The back of our robot's turret is open, and a motor's power cable crosses from the motor into it. Where it enters, someone passing on the right could knock it. Design a guard for that spot.

The datum is the lower of two M8 threads in a flat pad on the turret's right side. The upper thread is 154 mm straight above. The pad reaches 23 mm behind the threads and 21 mm in front of them, and from 19 mm below the datum to 171 mm above it. The turret's rear edge lies 29 mm behind the threads. The cable enters 101 mm above the datum, well inboard of the pad's face.

Screen at least the first 25 mm of cable behind the rear edge, over 60 mm or more above and below it. The guard must take a 200 N push on its free edge. Build rate is 1,000 machines a year, one guard each.

The pad already stands outboard of the cable, so a flat plate that runs on past it makes the screen, with no bend or bracket.

The plate is 80 × 188 mm. It reaches 60 mm behind the threads, which is 31 mm past the turret's edge. In height it runs from 18 mm below the datum to 170 mm above, so it covers 119 mm below the cable and 69 mm above.

The free edge overhangs the pad by about 37 mm. If only 70 mm of the plate's height carries the 200 N push, 3 mm sheet sees 200 × 37 / (70 × 3² / 6) = 70 MPa, far below the 235 MPa yield of S235.

Two 9 mm holes take the M8 screws. The corners have a 4 mm radius, so they don't catch sleeves. The piece is laser-cut, which suits a plain outline at this volume, and painted.

The part in build123d (millimetres):

```python
"""Cable guard. The datum, the lower thread, is at (12, 606, 0): x runs forward, y up, and z outward from the pad's face."""

import math
from build123d import *

CLEAR = {4: 4.5, 5: 5.5, 6: 6.6, 8: 9, 10: 11, 12: 13.5, 16: 17.5, 20: 24}


def oblong(u0, u1, v0, v1, r=0):
    return [(u0, v0, r), (u1, v0, r), (u1, v1, r), (u0, v1, r)]


PANEL_T = 3
GUARD = (-48, 32, 588, 776)
GUARD_SCREWS = [(12, 606), (12, 760)]


def point(side, level, u, v):
    return Vector({"X": (level, u, v), "Y": (u, level, v), "Z": (u, v, level)}[side[-1]])


def outline(axis, level, corners, inset=0.0):
    """A closed wire of lines and corner arcs, drawn in by inset."""
    flat = [Vector(u, v) for u, v, _ in corners]
    hand = math.copysign(1, sum(a.cross(b).Z for a, b in zip(flat, flat[1:] + flat[:1])))
    arcs = []
    for k, (_, _, r) in enumerate(corners):
        come, go = (flat[k] - flat[k - 1]).normalized(), (flat[(k + 1) % len(flat)] - flat[k]).normalized()
        turn = math.atan2(come.cross(go).Z, come.dot(go))
        inward, convex = (go - come).normalized(), math.copysign(1, turn * hand)
        tip = flat[k] + inward * (convex * inset / math.cos(turn / 2))
        r = max(r - convex * inset, 1) if r else 0
        leg = r * abs(math.tan(turn / 2))
        spots = (tip - come * leg, tip + inward * (r / math.cos(turn / 2) - r), tip + go * leg) if r else (tip,)
        arcs.append([point(axis, level, p.X, p.Y) for p in spots])
    edges = []
    for arc, following in zip(arcs, arcs[1:] + arcs[:1]):
        edges += [Edge.make_three_point_arc(*arc)] if len(arc) == 3 else []
        edges.append(Edge.make_line(arc[-1], following[0]))
    return Wire(edges)


def prism(axis, corners, start, end, inset=0.0):
    return Solid.extrude(Face(outline(axis, start, corners, inset)), point(axis, end - start, 0, 0))


def cut(*shapes):
    add(list(shapes), mode=Mode.SUBTRACT)


def plate(corners, thickness, *holes, windows=()):
    with BuildPart() as sheet:
        add(prism("Z", corners, 0, thickness))
        for d, places in holes:
            with Locations(*places):
                Hole(d / 2)
        for window in windows:
            cut(prism("Z", window, 0, thickness))
    return sheet.part


result = plate(oblong(*GUARD, 4), PANEL_T, (CLEAR[8], GUARD_SCREWS))
```
